- Joins soundboard, back and both sides at the tail of a small stringed instrument, and anchors its metal tailpiece.
- Datum: tail's outer face, centreline, soundboard's outer face.
- Soundboard 2.5 mm thick. The back's inner face is 96.7 mm down at the tail and rises 1.5 degrees toward the neck.
- The sides, 2 mm thick, end 5 mm either side of the centreline, with a filler strip between them. The tail is flat for 21 mm each way.
- Two 3 x 25 mm wood screws enter 10.6 mm either side of centre, 23 mm down. Their heads lie flush in a 2 mm plate outside the tail.
- Steady load, for years: 183 N of pull on each screw at the heaviest strings.
- Linings and a centre brace are cut to meet the block.

Screw grip sets the depth. Past the plate and the side, 21 mm of each screw is left for the block. At 24 mm deep, the block takes all of that and still closes the 1.8 mm pilot holes with 2 mm of wood.

It is beech, sawn with the grain running from soundboard to back, so the screws go into side grain and not end grain. In spruce I would allow about 178 N on each for good. The heaviest strings ask for 183 N, so they would overload it by 5 N, or 3%. A wood screw's hold grows with the square of the wood's specific gravity, which is about 0.64 for beech and 0.40 for spruce, so beech allows about 456 N each (178 x (0.64 / 0.40)²). If the first third of the screw is plain shank, about 17 of the 21 mm still grip, which allows over 350 N. A pull test should settle the true limit. Beech makes the block about 25 g heavier than spruce would, but keeps the 25 mm screws and the 24 mm depth.

The width is 40 mm, which stays within the flat of the tail and gives each side 15 mm of glued width. The lower end is sawn to the back's 1.5 degree slope. The two inner upright edges have 6 mm bevels.

CAD program (FreeCAD, mm):

```python
"""End block. Beech, for the screws' grip, with its grain along Z."""

import math

import FreeCAD as App
import Part
from FreeCAD import Vector

DEPTH, BACK_SLOPE = 92, 1.5  # at the heel; the back falls away toward the tail. Top and back are flat, not domed
TOP_T, BACK_T, SIDE_T = 2.5, 3, 2
BLOCK_W = 40
BLOCK_T = 24
BLOCK_BEVEL = 6
JOINT_Y = 296
TAIL_SCREW_X = 10.6
TAIL_SCREW_AT = 23
TAIL_SCREW_L = 25
TAIL_PILOT_D = 1.8


def back_z(y):
    """Height of the back's inner face at y."""
    return BACK_T - DEPTH - (JOINT_Y - y) * math.tan(math.radians(BACK_SLOPE))


y0, y1 = SIDE_T, SIDE_T + BLOCK_T

x0 = -BLOCK_W / 2
profile = Part.makePolygon([
    Vector(x0, y0, -TOP_T),
    Vector(x0, y0, back_z(y0)),
    Vector(x0, y1, back_z(y1)),
    Vector(x0, y1, -TOP_T),
    Vector(x0, y0, -TOP_T),
])
block = Part.Face(profile).extrude(Vector(BLOCK_W, 0, 0))

corners = [
    e for e in block.Edges
    if e.BoundBox.YMin > y1 - 0.01 and e.BoundBox.XLength < 0.01
]
block = block.makeChamfer(BLOCK_BEVEL, corners)

pilots = [
    Part.makeCylinder(TAIL_PILOT_D / 2, TAIL_SCREW_L - 1, Vector(x, 0, -TAIL_SCREW_AT), Vector(0, 1, 0))
    for x in (-TAIL_SCREW_X, TAIL_SCREW_X)
]

result = block.cut(pilots)
Part.show(result)
```
